The claw's hub is built from three identical blocks round its axis, and I need that block. Datum: the claw's axis and the hub's mid-height; "out" is the block's own middle direction.

A finger stands on each side, in planes 60° from "out". Each is 9.8 mm thick and turns at mid-height on a 7.2 mm pin that crosses its plane squarely, 20 mm from the axis. The pin's barbs, 7.9 mm across, catch 14.2 mm from the finger's plane and hold neighbouring blocks together.

Two plates, 29.8 mm across and 9.8 mm thick, sit 20 mm above and below the middle. Each points a 7.3 mm stud outward, 4.9 mm long. A rack 24 mm across slides on the axis. One block also hangs on the mast, a rod 9.8 mm wide whose face is 20.1 mm out, by two friction pins 10 mm above and below the middle (7.2 mm holes; studs 7.3 mm across that reach 7 mm to each side of the joint's middle, with a collar between them 7.8 mm across and 1.4 mm thick).

The air cylinder loads the hub with up to 32 N. 150,000 a year; extra holes on our 10 mm grid are welcome.

The block is a column with two wings, 49.8 mm tall, moulded in ABS. The column's flat face lies 19.9 mm out, against the mast. Its top and bottom holes take the plates' studs. The three between them are lengthened inward to 6.5 mm for the mast's pins, whose tips still clear the rack by 1 mm.

Each wing is 9.8 mm thick and parallel to its finger, starting 5.1 mm from the finger's plane, so the finger has 0.2 mm on each side. The wing's outer face is at 14.9 mm. A mouth 0.8 mm deep gives the barbs their ledge.

The wings' holes slant 30° to the mould's opening direction, and slides for ten of them would be costly. Instead each hole is opened toward the hub's inside, and a pin from each mould half forms one side of it. Two plain halves are then enough. The knees between column and wings are cored from inside, and the wing tips' corners are rounded to 3.5 mm.

CAD program (FreeCAD, mm):

```python
"""Hub block. A third of the hub: a column that takes the plates' studs, and two wings for the fingers' pins."""

import math
import FreeCAD as App
import Part
from FreeCAD import Vector

PITCH, GAP = 10, 0.2  # GAP is the play between two layers
BAR = PITCH - GAP  # section of every rod and frame
HALF = BAR / 2
DRAFT = 1
HOLE_SLOPE = math.tan(math.radians(0.8))  # draft of holes
HOLE = 7.2  # a plain bore, at its waist
MOUTH, MOUTH_DEPTH, LEAD_IN = 8, 0.8, 0.3  # recess for the mast pins' collars and the finger pins' barbs
HUB_R, PLATE_R, HUB_HEIGHT = 20, 15, 49.8
Y = Vector(0, 1, 0)
Z = Vector(0, 0, 1)


def turned(*points):
    """A half section (radius, y) revolved about y."""
    section = [Vector(r, y, 0) for r, y in points]
    return Part.Face(Part.makePolygon(section + section[:1])).revolve(Vector(0, 0, 0), Y, 360)


def tapered(x, y, width, height, amount, taper):
    """A rectangle square to y, centred on (x, y, 0), that narrows as it is extruded along y."""
    sections = []
    for reach in (0, amount):
        inset = abs(reach) * math.tan(math.radians(taper))
        w, h = width / 2 - inset, height / 2 - inset
        corners = [Vector(x + i * w, y + reach, j * h) for i, j in ((-1, -1), (1, -1), (1, 1), (-1, 1))]
        sections.append(Part.makePolygon(corners + corners[:1]))
    return Part.makeLoft(sections, True, True)


def hole_r(depth):
    """Radius of a kit hole at a depth under its face."""
    return HOLE / 2 + (HALF - depth) * HOLE_SLOPE


HOLE_MOUTH = [(MOUTH / 2 + 0.18, -0.1), (MOUTH / 2 + 0.03, LEAD_IN), (MOUTH / 2, MOUTH_DEPTH), (hole_r(MOUTH_DEPTH), MOUTH_DEPTH)]


def through_hole():
    upper = [(r, HALF - d) for r, d in HOLE_MOUTH]
    return turned((0, HALF + 0.1), *upper, (HOLE / 2, 0), *((r, -y) for r, y in upper[::-1]), (0, -HALF - 0.1))


HUB_ROWS = [k * PITCH for k in range(-2, 3)]
WING_IN, WING_OUT, WING_END = 5.1, 14.9, HUB_R + HALF  # from a finger's plane; from the hub's axis


def wing_point(side, r, offset):
    """On the block that faces -y: r along a finger's plane, and offset from it."""
    return Vector(side * (r * math.cos(math.pi / 6) - offset / 2), -r / 2 - offset * math.cos(math.pi / 6), 0)


def wing_bore(side):
    """A wing's hole, at z = 0, with a mouth that widens toward the wing's tip."""
    normal = wing_point(side, 0, 1)
    turn = App.Rotation(Z, normal.cross(Z), normal, "ZXY")
    floor, face = (App.Placement(wing_point(side, HUB_R + shift, offset), turn) for shift, offset in ((0, WING_OUT - MOUTH_DEPTH), (0.25, WING_OUT)))
    circles = [Part.Wire(Part.makeCircle(d / 2).transformed(plane.toMatrix())) for plane, d in ((floor, MOUTH), (face, MOUTH + 0.54))]
    mouth = Part.makeLoft(circles, True, True)
    hole = Part.makeCylinder(HOLE / 2, BAR, Vector(0, 0, -BAR)).transformed(floor.toMatrix())
    return mouth.fuse(hole)


def wing_relief(side):
    """Opens a wing's hole toward the hub's inside, so that a pin of each mould half forms one side of it"""
    outer, inner = (wing_point(side, HUB_R, offset) for offset in (WING_OUT - MOUTH_DEPTH, WING_IN - 0.5))
    along = wing_point(side, 0, 1)
    sections = []
    for reach, grown in ((0, 0.06), (WING_OUT, 0.7)):
        centre = (outer + inner) * 0.5 + Y * reach
        w, h = (HOLE + grown) / 2, (outer - inner).Length / 2 + grown
        corners = [centre + Z * (i * w) + along * (j * h) for i, j in ((-1, -1), (1, -1), (1, 1), (-1, 1))]
        sections.append(Part.makePolygon(corners + corners[:1]))
    return Part.makeLoft(sections, True, True)


face = HUB_R - 0.1
knee = 2 * (face - WING_OUT * math.cos(math.pi / 6))
wing = [(knee, WING_OUT), (WING_END, WING_OUT), (WING_END, WING_IN), (5, WING_IN)]
outline = [wing_point(1, *p) for p in wing] + [wing_point(-1, *p) for p in wing[::-1]]
length = HUB_HEIGHT + 2  # the drafted ends trim it
block = Part.Face(Part.makePolygon(outline + outline[:1])).extrude(Z * length)
block = block.cut(Part.makeCylinder(PLATE_R + 0.1, length + 2, Vector(0, 0, -1)))
block = block.translated(Z * (-length / 2))

parting = wing_point(1, WING_END, WING_IN).y
ends = [tapered(0, parting, 4 * HUB_R, HUB_HEIGHT, amount, DRAFT) for amount in (HUB_R, -HUB_R)]
block = block.common(ends[0].fuse(ends[1]))

tips = []
for e in block.Edges:
    c = e.CenterOfMass
    tip = wing_point(math.copysign(1, c.x), WING_END, PITCH)
    if abs(c.z) > HUB_HEIGHT / 2 - 1 and (Vector(c.x, c.y, 0) - tip).Length < 0.5:
        tips.append(e)
block = block.makeFillet(3.5, tips)

# lengthens the three middle holes
block = block.fuse(tapered(0, -PLATE_R - 0.2, BAR - 0.4, 3 * PITCH - 0.4, 1.8, DRAFT))
for z in HUB_ROWS[1:-1]:
    block = block.cut(through_hole().translated(Vector(0, HALF - face, z)))
end_hole = turned((0, -0.1), *HOLE_MOUTH[:3], (HOLE / 2 + 0.02, MOUTH_DEPTH), (HOLE / 2, face + parting), (HOLE / 2 + 0.04, PITCH - 3), (0, PITCH - 3))
for z in HUB_ROWS[::4]:
    block = block.cut(end_hole.translated(Vector(0, -face, z)))

# the knees are cored from inside
for x in (6.5, -6.5):
    block = block.cut(tapered(x, -PITCH, 3.2, HUB_HEIGHT - 3.5, -7.6, 1.5))

for side in (1, -1):
    bore, relief = wing_bore(side), wing_relief(side)
    for z in HUB_ROWS:
        block = block.cut([bore.translated(Z * z), relief.translated(Z * z)])

result = block
Part.show(result)
```
